In a counterbalance cylinder, oil at up to 230 bar on the rod's side of an 80 mm piston pulls with 70 kN, while the other side holds air. From the piston's front face, the piston offers a 37 mm bore 13 deep and then an M36 x 2 thread to 42 deep. The rod leaves through a head with a guide, seal and wiper for 50 mm, and 484 mm from the piston an eye with an M36 x 2 thread, 42 deep, takes the pull. The stroke is 325 mm, and at its shortest 49 mm of rod shows between head and eye. A bellows covers that stretch. The rod only ever pulls, no oil may leak past its joint with the piston, and both threads must be tightened firmly. Yearly need: 400.

Seals and guide fix the diameter, so strength is checked at the ends. The smallest section is the floor of the seal groove at the piston, 32.4 mm across: 70,000 N / 824 mm² = 85 MPa, modest for C45 steel.

The rod is turned, threaded M36 x 2 at both ends, then ground and hard chromed to 49.94 mm for the seal. At the piston, a plain spigot 11 long centres the joint. It carries a groove 5.5 wide for an O-ring and a back-up ring, because a thread alone would let oil through. Each thread starts behind a 5 mm relief, so the shoulders seat fully.

Two flats, 46 across and 20 long, take a wrench. They lie 6 to 26 mm from the eye's shoulder, so even at the shortest stroke they stay 23 mm clear of the head and never cut the wiper at work. At assembly their edges could nick wiper and seal, so the head goes onto the rod from the piston's end, before the piston is screwed on.

CAD program (CadQuery, mm):

```python
"""Piston rod. z = 0 is the piston's front face, and the eye lies toward +z."""

import cadquery as cq

SLIP = 0.04  # off the diameter of a spigot or running shaft
ROD = 50
PISTON_LENGTH = 42
ROD_LENGTH = 484
ROD_THREAD = 36
ROD_STUD = 38
ROD_SPIGOT = 37
ROD_SPIGOT_LENGTH = 11
SEAL_FLOOR = 32.4
SEAL_FROM = 2.5
SEAL_GROOVE = 5.5
ROD_FLATS, ROD_FLAT_FROM, ROD_FLAT_LENGTH = 46, ROD_LENGTH - 26, 20  # for a wrench, on the stretch that never enters the head
RELIEF_DEPTH, RELIEF_WIDTH = 1.6, 5
CHAMFER = 2


def grooved(r, floor, z, width):
    return [(r, z), (floor, z), (floor, z + width), (r, z + width)]


def studded(d, way, z, length=ROD_STUD):
    """A threaded end of the piston rod, from its shoulder at z."""
    return [
        (d / 2 - RELIEF_DEPTH, z),
        (d / 2 - RELIEF_DEPTH, z + way * RELIEF_WIDTH),
        (d / 2, z + way * RELIEF_WIDTH),
        (d / 2, z + way * (length - CHAMFER)),
        (d / 2 - CHAMFER, z + way * length),
        (0, z + way * length),
    ]


spigot_radius = (ROD_SPIGOT - SLIP) / 2
rod_radius = ROD / 2 - 0.03

profile = [
    *studded(ROD_THREAD, -1, -ROD_SPIGOT_LENGTH, PISTON_LENGTH - 1 - ROD_SPIGOT_LENGTH)[::-1],
    (spigot_radius, -ROD_SPIGOT_LENGTH),
    *grooved(spigot_radius, SEAL_FLOOR / 2, -SEAL_FROM - SEAL_GROOVE, SEAL_GROOVE),
    (spigot_radius, 0),
    (rod_radius - CHAMFER, 0),
    (rod_radius, CHAMFER),
    (rod_radius, ROD_LENGTH - CHAMFER),
    (rod_radius - CHAMFER, ROD_LENGTH),
    *studded(ROD_THREAD, 1, ROD_LENGTH),
]

rod = cq.Workplane("XZ").polyline(profile).close().revolve(360, (0, 0, 0), (0, 1, 0))

flat_depth = ROD - ROD_FLATS
flats = (
    cq.Workplane("XY", origin=(0, 0, ROD_FLAT_FROM))
    .pushPoints([(way * (ROD_FLATS + flat_depth) / 2, 0) for way in (1, -1)])
    .box(flat_depth, ROD, ROD_FLAT_LENGTH, centered=(True, True, False))
)

result = rod.cut(flats)
```
